- It is a motor's shaft and a machine's feed screw in one.
- Datum: the motor's front face, z = 0, +z away from the motor.
- On the shaft inside the motor: a bearing of 8 mm bore from z = -8.5 to -1.5, a rotor sleeve of 7.98 H6 bore to -29, a loose spacer to -30.5, and a second bearing to -37.5. All but the spacer are pressed on from the rear.
- The front bearing's inner ring is 12.5 mm outside.
- Nut: 35 mm long, its near face travelling from z = 11 to 75. Balls of 2.381 mm run on a 12.3 mm circle.
- Thread: 12 mm, 4 mm lead, right hand.
- The front cap slides over it through a 13 mm hole.
- Thrust 565 N held and 280 N moving, both ways; torque 0.40 N m; 600 rpm.
- 20,000 a year; dusty air.

Rolling balls need a hard track and the bearings a ground seat, so this is C45: turned, induction hardened, its journal ground and its groove lapped.

The nut's far end reaches z = 110, so the screw ends at 112. The journal runs back to -38, which makes 150 mm in all.

The groove is a gothic arch of 1.3 mm radius that touches each ball at 45°, so it takes thrust both ways. Its root is 9.85 mm in diameter. Between thread and journal stands a collar 1 mm long and 9.6 mm in diameter: thinner than the root, so the threading tool runs out over it, and a stop for the front bearing's inner ring. A shallow crease runs along the crest.

The journal is ground to 8.004 mm for press fits, with an undercut at the collar where the wheel runs out. That 7.8 mm neck is the weakest section, and 565 N puts 12 MPa on it. Centre holes in both ends serve the grinding.

The part in build123d (millimetres):

```python
"""Ball screw. z = 0 is the motor face."""

import math
from build123d import *

FRONT_L = 7.5
LEAD_IN = 0.3
SHEET = 0.5
STATOR_SHEETS = 46
CORE_SHEETS = 18
JOURNAL_D, JOURNAL_OVER = 8.0, 0.004  # ground to k5
UNDERCUT_W, UNDERCUT_DEPTH = 0.9, 0.1  # run-out for the wheel at the collar
BEARING_W = 7.0
SLEEVE_RIM_L = 0.5
MAGNET_T = 2.0
SPACER_L = 1.5
COLLAR_D, COLLAR_L = 9.6, 1.0
SCREW_D, LEAD = 12.0, 4.0
SHAFT_L = 150.0  # with its journal
BALL_D, BALL_CIRCLE_D = 2.381, 12.3  # 3/32 inch balls
ARCH_R, CONTACT_ANGLE = 1.3, 45.0
BALL_PLAY = 0.005  # on each flank, 0.03 along the axis in all; set by the grade of balls that is loaded
FLANK_ANGLE, CREST_R = 55.0, 0.5
CREASE_DEPTH, CREASE_FLOOR = 0.15, 0.1
END_CHAMFER = 1.0
CENTRE_D = 3.0
STACK_L = STATOR_SHEETS * SHEET
STACK_FRONT = -FRONT_L
STACK_MID = STACK_FRONT - STACK_L / 2
ROTOR_L = 2 * CORE_SHEETS * SHEET + MAGNET_T
ROTOR_FRONT, ROTOR_REAR = STACK_MID + ROTOR_L / 2, STACK_MID - ROTOR_L / 2
JOURNAL_FRONT = ROTOR_FRONT + SLEEVE_RIM_L + BEARING_W
REAR_BEARING_AT = ROTOR_REAR - SPACER_L - BEARING_W
JOURNAL_REAR = REAR_BEARING_AT - 0.5
THREAD_START = JOURNAL_FRONT + COLLAR_L
SCREW_L = JOURNAL_REAR + SHAFT_L
BALL_R = BALL_CIRCLE_D / 2
ARCH_SHIFT = (ARCH_R - BALL_D / 2 - BALL_PLAY) * math.sin(math.radians(CONTACT_ANGLE))
HELIX_STRETCH = math.hypot(1, LEAD / (math.pi * BALL_CIRCLE_D))  # the arch is true across the helix, and wider along the axis


def tan(degrees):
    return math.tan(math.radians(degrees))


def polar(r, degrees):
    return r * math.cos(math.radians(degrees)), r * math.sin(math.radians(degrees))


def turned(points):
    """A solid of revolution about z from (radius, z) corners; a third number rounds that corner."""
    with BuildPart() as body:
        with BuildSketch(Plane.XZ) as section:
            Polygon(*[p[:2] for p in points], align=None)
            for r, z, blend in (p for p in points if len(p) == 3):
                fillet(section.vertices().sort_by_distance((r, z))[0], blend)
        revolve(axis=Axis.Z)
    return body.part


def helical(section, turns=1.0):
    """Sweeps a section (x the radius, y along the axis) up the right-hand helix that starts on +x at z = 0."""
    with BuildPart() as coil:
        with BuildLine() as path:
            Helix(LEAD, LEAD * turns, BALL_R)
        with BuildSketch(Plane.XZ):
            add(section)
        sweep(path=path.line, is_frenet=True)
    return coil.part


def arch_point(degrees, outward):
    """A point (radius, z) of the groove's upper flank, so many degrees from the bottom; outward is 1 in the nut, -1 on the screw."""
    depth, width = polar(ARCH_R, degrees)
    return BALL_R + outward * (depth - ARCH_SHIFT), (width - ARCH_SHIFT) * HELIX_STRETCH


ARCH_APEX = math.degrees(math.asin(ARCH_SHIFT / ARCH_R))


def flank_z(r, outward):
    """Half the width of the groove at radius r, on the straight flank that follows the arch."""
    foot_r, foot_z = arch_point(FLANK_ANGLE, outward)
    return foot_z + outward * (foot_r - r) / tan(FLANK_ANGLE)


def crest_point(degrees):
    """A point of the round between flank and crest, where it slopes by so many degrees."""
    rise, run = polar(CREST_R, FLANK_ANGLE)
    centre_r = SCREW_D / 2 - CREST_R + 0.02
    centre_z = flank_z(centre_r + rise, -1) + run
    return centre_r + polar(CREST_R, degrees)[0], centre_z - polar(CREST_R, degrees)[1]


def screw_groove():
    over, crest = SCREW_D / 2 + 0.3, [crest_point(a) for a in (FLANK_ANGLE, 30, 10)]
    with BuildSketch() as section:
        with BuildLine():
            arch = ThreePointArc(*[arch_point(a, -1) for a in (ARCH_APEX, 30, FLANK_ANGLE)])
            Line(arch @ 1, crest[0])
            ThreePointArc(*crest)
            Polyline(crest[-1], (over, crest[-1][1]), (over, 0))
            mirror(about=Plane.XZ)
        make_face()
    return section.sketch


r, journal, collar, centre = SCREW_D / 2, (JOURNAL_D + JOURNAL_OVER) / 2, COLLAR_D / 2, CENTRE_D / 2 / tan(30)
neck, undercut = JOURNAL_D / 2 - UNDERCUT_DEPTH, JOURNAL_FRONT - UNDERCUT_W
with BuildSketch() as crease:
    Polygon(*[(r - CREASE_DEPTH + rise, LEAD / 2 + side * (CREASE_FLOOR / 2 + rise * tan(30))) for rise, side in ((0, 1), (0, -1), (0.3, -1), (0.3, 1))], align=None)
with BuildPart() as screw:
    add(turned([(0, JOURNAL_REAR + centre), (CENTRE_D / 2, JOURNAL_REAR), (journal - LEAD_IN, JOURNAL_REAR), (journal, JOURNAL_REAR + LEAD_IN),
                (journal, undercut), (neck, undercut), (neck, JOURNAL_FRONT), (collar, JOURNAL_FRONT),
                (collar, THREAD_START), (r, THREAD_START), (r, SCREW_L - END_CHAMFER), (r - END_CHAMFER, SCREW_L), (CENTRE_D / 2, SCREW_L),
                (0, SCREW_L - centre)]))
    for section in (screw_groove(), crease.sketch):
        with Locations(*[Location((0, 0, LEAD * (k + 0.25)), (0, 0, 90)) for k in range(-2, round(SCREW_L / LEAD) + 1)]):
            add(helical(section), mode=Mode.SUBTRACT)

result = screw.part
```
